- The fixed half of a split clamp that holds a welding torch on a robot. A loose cap, not part of this job, closes the other half.
- Datum: the torch's axis and the clamp's mid-height. The torch's body is 18 mm round and bare from 26 mm below to 15 mm above. It has a 5 mm hole, 4.5 mm deep, at mid-height on the bracket's side.
- The cap draws in with four M4 screws on 29 x 15 mm.
- The bracket is a flat plate. Its face lies 7 mm beside the torch's axis, it ends 25 mm short of that axis, and it has four M4 threads on 17 x 16 mm, centred 45 mm away.
- A new torch must return to its old position, in height and in angle.
- Push at the torch's tip, 213 mm below: 113 N in any direction.
- Spatter and heat. 400 a year.

A torch held by friction alone can go back turned or too high. So a 5 mm hole is reamed through the back of the jaw, for a pressed-in pin that enters the torch's hole. The pin has 12 mm of metal to sit in.

The jaw is 40 mm wide and 26 high, which fits the torch's bare length. Its face stops 1 mm short of the torch's axis, so the cap pulls on the torch before the halves can meet. Four M4 threads, 12.5 mm deep, take the cap's screws.

An 8 mm tongue reaches back along the bracket's face to 60 mm. A sideways push at the tip twists it with 113 × 0.213 = 24 N m; over its 8 x 26 mm section that is about 53 MPa of shear, well within 6061-T6. The inner corner where tongue meets jaw is rounded to 3.5 mm.

The outline, bore included, is milled from one side of a block. The cross holes follow in a jig.

The part in CadQuery (millimetres):

```python
"""Torch clamp."""

import math
import cadquery as cq

PITCH = 0.7
CLEAR = 4.5

BRACKET_HALF = 7
TORCH_D, JAW_HALF, JAW_HEIGHT, JAW_GAP, JAW_BACK, TONGUE = 18, 20, 26, 1, 22, 8


def drill_point(d):
    return d / 2 / math.tan(math.radians(70))


def tapped(m, pitch, depth):
    """The metal that one blind tapped hole takes away, from the origin along -x."""
    core = 3.3
    full = depth + 3 * pitch
    return (
        cq.Workplane("XY")
        .polyline([(0, 0), (0, m / 2), (-depth, m / 2), (-depth, core / 2), (-full, core / 2), (-full - drill_point(core), 0)])
        .close()
        .revolve(360, (0, 0, 0), (1, 0, 0))
    )


far = BRACKET_HALF + TONGUE
outline = [
    (-JAW_GAP, -JAW_HALF),
    (-JAW_GAP, JAW_HALF),
    (-JAW_BACK + 5, JAW_HALF),
    (-JAW_BACK - 4, far),
    (-60, far),
    (-60, BRACKET_HALF),
    (-JAW_BACK + 1, BRACKET_HALF),
    (-JAW_BACK + 1, -JAW_HALF),
]

piece = (
    cq.Workplane("XY")
    .polyline(outline)
    .close()
    .extrude(JAW_HEIGHT / 2, both=True)
    .edges(cq.selectors.NearestToPointSelector((1 - JAW_BACK, BRACKET_HALF, 0)))
    .fillet(3.5)
)
piece = piece.cut(cq.Workplane("XY").circle(TORCH_D / 2).extrude(JAW_HEIGHT, both=True))

tongue_holes = (
    cq.Workplane("XZ", origin=(-45, far, 0))
    .rarray(17, 16, 2, 2)
    .circle(CLEAR / 2)
    .extrude(TONGUE)
)
piece = piece.cut(tongue_holes)

jaw_screw = tapped(4, PITCH, 12.5)
for y in (-29 / 2, 29 / 2):
    for z in (-15 / 2, 15 / 2):
        piece = piece.cut(jaw_screw.translate((-JAW_GAP, y, z)))

# stands in a hole of the torch, and keeps its tool point when it is changed
torch_pin = cq.Workplane("YZ", origin=(1 - JAW_BACK, 0, 0)).circle(5 / 2).extrude(13)
piece = piece.cut(torch_pin)

result = piece
```
